The gearbox of a rack drive sits on a sliding plate. To set the backlash, a fitter pushes that plate toward the rack with a screw, and this part holds the screw.

- It mounts on a carriage's vertical side face, on two M4 threads 18 apart, 6 below the carriage's top edge.
- The sliding plate lies on the carriage. It is 10 thick and its edge is 2 in from the side face.
- The M5 push screw must meet that edge at mid thickness, midway between the threads.
- Load: up to 540 N outward on the push screw, if the plate's own screws slip.
- 120 a year.

This is a small bracket with one real load, so I use flat S235, 5 mm thick, laser-cut, tapped and zinc plated. Steel holds a thread that gets adjusted, and 5 mm gives an M5 six turns.

The push screw sits 5 mm above the carriage's edge and the fixing screws 6 mm below it, so the lever is 11 mm. 540 N × 11 mm is 5.9 N m. At the fixing holes 23 by 5 mm of steel is left, or 96 mm³, which makes 62 MPa.

The outline is 32 by 26 mm with 3 mm corners. A plain nut on the outside locks the setting.

CAD program (FreeCAD, mm):

```python
"""Jack tab."""

import FreeCAD as App
import Part
from FreeCAD import Vector

DECK_T = 12
PLATE_T = 10
TAB_SIZE, TAB_T, TAB_SCREWS = (32, 26), 5, 18  # push screw tab that sets the backlash
CLEARANCE = {3: 3.4, 4: 4.5, 5: 5.5, 6: 6.6, 12: 14}


def row(count, pitch, middle=0):
    return [middle + (k - (count - 1) / 2) * pitch for k in range(count)]


# diameter and points of each kind of hole
TAB_HOLES = {
    "screws": (CLEARANCE[4], [Vector(x, -DECK_T / 2, 0) for x in row(2, TAB_SCREWS)]),
    "push screw": (5, [Vector(0, PLATE_T / 2, 0)]),
}

length, width = TAB_SIZE
part = Part.makeBox(length, width, TAB_T, Vector(-length / 2, -width / 2, 0))
corners = [e for e in part.Edges if e.BoundBox.ZLength > TAB_T / 2]
part = part.makeFillet(3, corners)

for d, points in TAB_HOLES.values():
    for p in points:
        part = part.cut(Part.makeCylinder(d / 2, TAB_T, p))

result = part
Part.show(result)
```
